Please design the hollow motor shaft for a robot's wrist joint. It runs at 3,000 rpm and carries 0.9 Nm at most. An 11.11 mm tube turns slowly inside it, with up to 0.1 mm of run-out.

Positions are from the front bearing's front face, positive toward the brake:

| Neighbour | Bore, mm | From–to, mm |
|---|---|---|
| Grease seal lip | 14 | −17.5 to −14.5 |
| Gear cam, must not slip; its bore has a flat 7.13 from the axis | 15 | −12.5 to −5.5 |
| Grease seal lip | 17 | −3.4 to −0.4 |
| Front bearing | 17 | 0 to 5 |
| Motor magnets, bonded | 18.56 | 6 to 16 |
| Rear bearing | 17 | 16.7 to 21.7 |
| Brake clutch stack, with keyed washers; their flat is 6.75 from the axis | 15.1 | 23.9 to 30.6 |
| Encoder ring, bonded, on 0.6 shim | 14 | 34.2 to 36.2 |

A spring in the clutch stack pushes outward with 40 N and has to be retained. Yearly need: 12,000.

Two seal lips run on this shaft and two bearings and a cam are pressed on it, so it needs hard, true seats. It is turned from 420 stainless tube, hardened, and ground on those seats.

The bore is 11.7 mm, which leaves 0.29 mm round the inner tube. Outside, diameters step down both ways from a 19.7 mm collar, so whatever is fixed on it slides on from its own end and stops on a shoulder. The bearing seats are 0.012 mm over size and the cam's 0.025 mm.

A flat 0.4 mm deep keeps the cam from slipping. Another, 0.8 mm deep, keys the clutch washers, and a circlip groove of 14.3 mm holds their spring.

The thinnest wall is under the clutch flat: 6.7 − 5.85 = 0.85 mm. Taken as a tube of that wall all round, it sees about 4.5 MPa at 0.9 Nm, so the bore could be this large.

The part in CadQuery (millimetres):

```python
"""Small rotor shaft. Z runs along its axis toward the brake; the front bearing's front face is at Z = -11.5."""

import cadquery as cq
from math import hypot

GEAR = (-39, -28, -24, -16)
CAM_W = 7
BEARING = (17, 26, 5)
RACE_SPLIT = 20.1
BEARING_Z = (-11.5, 5.2)
STACK = (-5.5, 4.5)
ROTOR_SEAT_D = 18.5
PLATE = (10, 13)
SHAFT_BORE = 11.7
STAR_SEAT_D = 15
CAM_D = 15
CAM_FLAT = 0.4
NOSE_SEAL = (14, 20, 3)
RING_SEAT_D = 14
GLUE_GAP = 0.06
PRESS = 0.012
CAM_PRESS = 0.025
RUN_FIT = 0.06
STAR_T = 1.21
THRUST_T = 0.91
LINING_T = 0.5
CLUTCH_SPRING_W = 1.8
CLUTCH_FLAT = 0.8
PIN_STROKE = 3
BOARD_POST = 13
MOTOR_RING_W = 2
READER_GAP = 1.3  # from a magnet ring to the board: 0.9 of reader and 0.4 of air
MOTOR_SHIM = 0.6  # under the magnet ring; chosen for each joint, within 0.5 of this
STAR_Z = PLATE[1] + PIN_STROKE + 0.5
LINING_Z = (STAR_Z - LINING_T, STAR_Z + STAR_T)
SPRING_Z = LINING_Z[0] - THRUST_T - CLUTCH_SPRING_W
THRUST_Z = (SPRING_Z - THRUST_T, LINING_Z[0] - THRUST_T, LINING_Z[1] + LINING_T)
CLIP_Z = THRUST_Z[2] + THRUST_T
BOARD_Z = PLATE[1] + BOARD_POST
SHIM_Z = BOARD_Z - READER_GAP - MOTOR_RING_W - MOTOR_SHIM
CAM_Z = (GEAR[3] - 1 - CAM_W, GEAR[3] - 1)
NOSE_Z = GEAR[1] + 2 - NOSE_SEAL[2]
CLIP = (14.3, 1)  # DIN 471: groove and thickness


def corners(points):
    """A closed outline in which a third number chamfers that corner."""
    out = []
    for before, p, after in zip(points[-1:] + points[:-1], points, points[1:] + points[:1]):
        if len(p) > 2:
            out += [tuple(p[i] + (q[i] - p[i]) * p[2] / hypot(q[0] - p[0], q[1] - p[1]) for i in (0, 1)) for q in (before, after)]
        else:
            out.append(p)
    return out


def rotor_shaft_outline(stock=0.0):
    """From the nose: seal land, cam, front bearing, rotor, rear bearing, brake clutch and magnet ring, each against a shoulder. Stock is what a blank has more for the grinding wheel; the finished shaft has none."""
    land, cam, race, star = (d / 2 + stock for d in (NOSE_SEAL[0], CAM_D + CAM_PRESS, BEARING[0] + PRESS, STAR_SEAT_D - RUN_FIT))
    bore, ring = SHAFT_BORE / 2, (RING_SEAT_D - GLUE_GAP) / 2
    collar, end, (groove, clip) = BEARING_Z[0] + BEARING[2], BOARD_Z - READER_GAP, CLIP
    return [(bore, NOSE_Z, 0.2), (land, NOSE_Z, 0.6), (land, CAM_Z[0]), (cam, CAM_Z[0], 0.3), (cam, CAM_Z[1]), (race, CAM_Z[1], 0.3), (race, collar), (RACE_SPLIT / 2 - 0.2, collar), (RACE_SPLIT / 2 - 0.2, STACK[0]),
            (ROTOR_SEAT_D / 2, STACK[0]), (ROTOR_SEAT_D / 2, BEARING_Z[1], 0.2), (race, BEARING_Z[1]), (race, THRUST_Z[0], 0.2), (star, THRUST_Z[0]),
            (star, CLIP_Z - 0.1), (groove / 2, CLIP_Z - 0.1), (groove / 2, CLIP_Z + clip), (star, CLIP_Z + clip), (star, SHIM_Z), (ring, SHIM_Z),
            (ring, end, 0.3), (bore, end, 0.3)]


piece = cq.Workplane("XZ").polyline(corners(rotor_shaft_outline())).close().revolve(360, (0, 0, 0), (0, 1, 0))

# The flat that drives the cam
piece = piece.cut(
    cq.Workplane("XY", origin=(CAM_D / 2 - CAM_FLAT, 0, CAM_Z[1] - 0.5 - CAM_W))
    .box(2, CAM_D, CAM_W, centered=(False, True, False))
)

# The flat that keys the clutch's thrust washers
piece = piece.cut(
    cq.Workplane("XY", origin=(STAR_SEAT_D / 2 - CLUTCH_FLAT, 0, THRUST_Z[0]))
    .box(2, STAR_SEAT_D, BOARD_Z, centered=(False, True, False))
)

result = piece
```
